Eight of these hold down the lid of a steam autoclave, and users turn them by hand, often gloved, without a tool. Heights are from the nut's seat, along the bolt's axis.

- Bolt: M12 x 1.75, stainless, greased with anti-seize. With the lid clamped, its end stands at 34.5 mm.
- Seat: a recess 25 mm across and 1.5 mm deep, in a lug with a 13 mm slot open to the outside. The tight nut must not slip out along this slot; four turns looser, bolt and nut swing out through it.
- Pull: steam thrust of 27.5 kN shared by eight, plus 600 N to squeeze the gasket, so about 4 kN each.
- Tightening takes an estimated 3 N·m.
- The lid's cover stands 38 mm from the bolt's axis; the nut must turn past it.
- Daily spills, 70% ethanol, hot metal.
- 16,000 a year. Skilled welders are scarce.

A hand needs a wide grip to do without a spanner. The oval eye is 66 mm wide, of 9 mm round section. Its ends are 57 mm apart between centres, so 3 N·m takes 3,000 / 57 = 53 N at each. It sweeps a radius of 33 mm and passes the lid's cover by 5 mm.

Eye and boss are one investment casting in stainless 304. Bending and welding an eye to each of 16,000 nuts would load the welders; here only the thread is drilled and tapped, and the bearing face ground.

The boss is 24 mm across and drops into the 25 mm recess, whose 1.5 mm edge keeps it from sliding outward. Four turns raise it 7 mm, well clear.

The boss is 37 mm high, so the clamped bolt ends 2.5 mm below its top and doesn't stick out into the eye, where fingers go. It also carries the eye's underside 27.5 mm up, which leaves 26 mm above the hot lug for a gloved hand.

The model, in FreeCAD:

```python
"""Eye nut."""

import FreeCAD as App
import Part
from FreeCAD import Vector

NUT_D, NUT_SHOULDER, NUT_NECK_D, NUT_H = 24, 25.5, 21, 37
EYE_W, EYE_H, EYE_WIRE, EYE_TOP = 66, 42, 9, 69.5


def eye_nut_casting(stock=0):
    r, run, z = (EYE_H - EYE_WIRE) / 2, (EYE_W - EYE_H) / 2, EYE_TOP - EYE_H / 2
    path = Part.Wire([
        Part.makeLine(Vector(0, 0, z - r), Vector(run, 0, z - r)),
        Part.Arc(Vector(run, 0, z - r), Vector(run + r, 0, z), Vector(run, 0, z + r)).toShape(),
        Part.makeLine(Vector(run, 0, z + r), Vector(0, 0, z + r)),
    ])
    profile = Part.Wire(Part.makeCircle(EYE_WIRE / 2, Vector(0, 0, z - r), Vector(1, 0, 0)))
    half = path.makePipeShell([profile], True, False)
    eye = half.fuse(half.mirror(Vector(0, 0, 0), Vector(1, 0, 0))).removeSplitter()

    body = Part.makeCylinder(NUT_D / 2, NUT_SHOULDER + stock, Vector(0, 0, -stock))
    shoulder = Part.makeCone(NUT_D / 2, NUT_NECK_D / 2, 1.5, Vector(0, 0, NUT_SHOULDER))
    neck = Part.makeCylinder(NUT_NECK_D / 2, NUT_H - NUT_SHOULDER - 1.5, Vector(0, 0, NUT_SHOULDER + 1.5))
    nut = body.multiFuse([shoulder, neck]).removeSplitter()
    return eye.fuse(nut).removeSplitter()


bore = Part.makeCylinder(12 / 2, EYE_TOP - EYE_H / 2)

result = eye_nut_casting().cut(bore).removeSplitter()
Part.show(result)
```
